Outline and drilling for a board that plugs onto a controller and carries a robot's hand controls. Millimetres from the controller's corner; controller 68.6 × 53.3.

- Pin rows along x, 2.54 pitch, 0.64 square pins: 10 centred at (30.23, 50.8), 8 at (54.61, 50.8), 8 at (36.83, 2.54), 6 at (57.15, 2.54).
- A USB socket reaches x = 9.7 between y 32.1 and 44.1, almost touching the board's level.
- Two thumb sticks with 0.8 pins: legs (±6.3, ±5); three pins 2.5 apart, 9.5 right of centre, and three 9.5 above; button pins (±3.25, −8.5) and (±3.25, −13). Pads 20 across, 20 above the pivot, tilting 20°.
- Four 3-pin servo headers, 2.54 pitch, 9.2 × 4.
- Switch: three 1.2 pins, 4.7 apart.
- Power socket: upright tabs at (0, 0) and (6, 0), a flat one at (3, 4.7), for 3 × 1 slots.

Indoors; 2,000 a year.

This is a two-layer FR4 board, 1.6 mm thick, routed and drilled by a board maker.

Thumbs set the layout. A pad that leans inward reaches 20 × sin 20° + 10 × cos 20° = 16 mm from its pivot. With the sticks at (18, 21) and (56, 21), 38 mm apart, the pads still keep about 5 mm between them.

The servo headers stand beyond the controller's upper pin row, at y = 58, so the board is 64 mm wide instead of 53.3. They are 5.5 mm apart, which leaves 1.5 mm between their bodies. Switch and power socket fill the space between sticks and pin row.

The corner above the USB socket is cut away, 12 × 33.7 mm, and clears it by about 2 mm. Corners have 2 mm radii.

Holes are 1.0 mm for the 0.64 mm square pins, which measure 0.9 mm across their corners, and for the sticks' pins. The switch gets 1.6 mm holes.

The model, in CadQuery:

```python
"""Joystick shield."""

import cadquery as cq

PITCH = 2.54
PIN_HOLE = 1.0
PCB = 1.6
UNO_L = 68.6
UNO_ROWS = [(30.226, 50.8, 10), (54.61, 50.8, 8), (36.83, 2.54, 8), (57.15, 2.54, 6)]  # Uno R3 headers: middle, pins
SHIELD_W, SHIELD_R = 64, 2
SHIELD_NOTCH = (12, 33.7)  # clears the USB socket
STICKS = [(18, 21), (56, 21)]  # the pads stay 5 apart when both lean inward
STICK_LEGS = [(x, y) for x in (-6.3, 6.3) for y in (-5, 5)]
STICK_POTS = [[(9.5, k * 2.5) for k in (-1, 0, 1)], [(k * 2.5, 9.5) for k in (-1, 0, 1)]]
STICK_BUTTON = [(x, y) for y in (-8.5, -13) for x in (-3.25, 3.25)]
SWITCH_AT = (44, 44)
SWITCH_PINS, SWITCH_HOLE = [(k * 4.7, 0) for k in (-1, 0, 1)], 1.6
JACK_AT, JACK_SLOT = (55, 42), (3, 1)  # 5.5 x 2.5 barrel socket, which the Uno's 5.5 x 2.1 plug doesn't enter
JACK_TABS = [((0, 0), 90), ((6, 0), 90), ((3, 4.7), 0)]
SERVO_HEADERS = [(19 + 5.5 * k, 58) for k in range(4)]


def moved(point, by):
    return (point[0] + by[0], point[1] + by[1])


def pin_row(count):
    return [((k - (count - 1) / 2) * PITCH, 0) for k in range(count)]


def shield_blank():
    notch_x, notch_y = SHIELD_NOTCH[0], SHIELD_W - SHIELD_NOTCH[1]
    return (
        cq.Workplane("XY")
        .polyline([(0, 0), (UNO_L, 0), (UNO_L, SHIELD_W), (notch_x, SHIELD_W), (notch_x, notch_y), (0, notch_y)])
        .close()
        .extrude(PCB)
        .edges("|Z")
        .fillet(SHIELD_R)
    )


uno_pins = [moved((x, y), pin) for x, y, count in UNO_ROWS for pin in pin_row(count)]
servo_pins = [moved(header, (0, k * PITCH)) for header in SERVO_HEADERS for k in (-1, 0, 1)]
stick_pins = [
    moved(stick, pin)
    for stick in STICKS
    for pin in STICK_LEGS + STICK_POTS[0] + STICK_POTS[1] + STICK_BUTTON
]

shield = (
    shield_blank()
    .faces(">Z")
    .workplane(origin=(0, 0, 0))
    .pushPoints(uno_pins + servo_pins + stick_pins)
    .hole(PIN_HOLE)
    .pushPoints([moved(SWITCH_AT, at) for at in SWITCH_PINS])
    .hole(SWITCH_HOLE)
)
for at, angle in JACK_TABS:
    shield = shield.pushPoints([moved(JACK_AT, at)]).slot2D(*JACK_SLOT, angle).cutThruAll()

result = shield
```
